On top of a log splitter's beam, a bed must carry the log and guide the slide that pushes it. Measured from the end of the wedge's base plate, the bed runs 577 mm back to the cylinder's saddle; the beam's top is 70 mm wide over its rounded corners. Beside the saddle stand two upright cheeks, 10 mm thick and 112 mm apart inside, whose front edges lean 13 degrees toward the wedge and are 3 mm ahead of the saddle at the beam's top. The slide is 80 mm long, works between 54 and 554 mm, and must neither lift nor turn. It is set down from above at the wedge end and then moved back; the base plate's last 9.4 mm are low enough to pass under it. The bed also passes about 100 kN of lengthwise pull into saddle and cheeks. Outdoor use; 3,000 a year.

The pull sets the section. I use 6 mm S355 with a flat 95 mm wide: 100 kN over 570 mm² is 175 MPa, about half of yield. Both sides are bent up 35 degrees into wings with a 19 mm straight leg. They keep the log from rolling off, and the slide can hook round them.

The wings begin 71 mm from the wedge's base plate. That leaves room to set the 80 mm slide down in front of them, over the plate's low end, and push it on. Their front corners are rounded to 15 mm to lead it in.

At the back, each wing's end is cut 2.5 mm aslant to butt on the leaning cheek and hand over part of the pull. Only the flat and its bends, 111 mm wide, go on between the cheeks to the saddle. One laser blank and two bends of 8 mm inside radius make it; then it is welded and powder-coated.

The model, in CadQuery:

```python
"""Trough.

y = 0 is the front of the wings, 71 mm behind the end of the wedge's base plate, and +y runs to the saddle; z = 0 is the beam's top.
WING_Y, BED_Y (the base plate's front) and SADDLE_Y are measured from the beam's wedge end.
"""

import math

import cadquery as cq

PLATE = 6
WING, WING_Y, WING_L, WING_R, WING_BEND, WING_LEG = 35, 226, 501, 15, 8, 19
FLAT = 47.5  # half of the flat
BED_Y = 5
BED_L = 150
SADDLE_Y = 732
TROUGH_NOSE = WING_Y - BED_Y - BED_L
TROUGH_TAIL = SADDLE_Y - WING_Y - WING_L  # it fills the room between the cheeks
WING_TRIM = 2.5  # each wing's end is cut aslant, and butts on its cheek's leaning edge


def on_bend(radius, angle):
    """A point of the bend's section, at an angle from its foot."""
    a = math.radians(angle)
    return FLAT + radius * math.sin(a), PLATE + WING_BEND - radius * math.cos(a)


# half of the flat with its bend, over the full length behind the nose
outer = WING_BEND + PLATE
half = (
    cq.Workplane("XZ")
    .lineTo(FLAT, 0)
    .threePointArc(on_bend(outer, WING / 2), on_bend(outer, WING))
    .lineTo(*on_bend(WING_BEND, WING))
    .threePointArc(on_bend(WING_BEND, WING / 2), (FLAT, PLATE))
    .lineTo(0, PLATE)
    .close()
    .extrude(-(WING_L + TROUGH_TAIL))
)

# the wing, drawn on its upper face
x, z = on_bend(WING_BEND, WING)
c, s = math.cos(math.radians(WING)), math.sin(math.radians(WING))
wing = (
    cq.Workplane(cq.Plane(origin=(x, 0, z), xDir=(c, 0, s), normal=(-s, 0, c)))
    .lineTo(WING_LEG - WING_R, 0)
    .tangentArcPoint((WING_LEG, WING_R), relative=False)
    .lineTo(WING_LEG, WING_L - WING_TRIM)
    .lineTo(0, WING_L)
    .close()
    .extrude(-PLATE)
)

nose = cq.Workplane("XY", origin=(0, -TROUGH_NOSE, 0)).box(FLAT, TROUGH_NOSE, PLATE, centered=False)

result = half.union(wing).union(nose).mirror("YZ", union=True).clean()
```
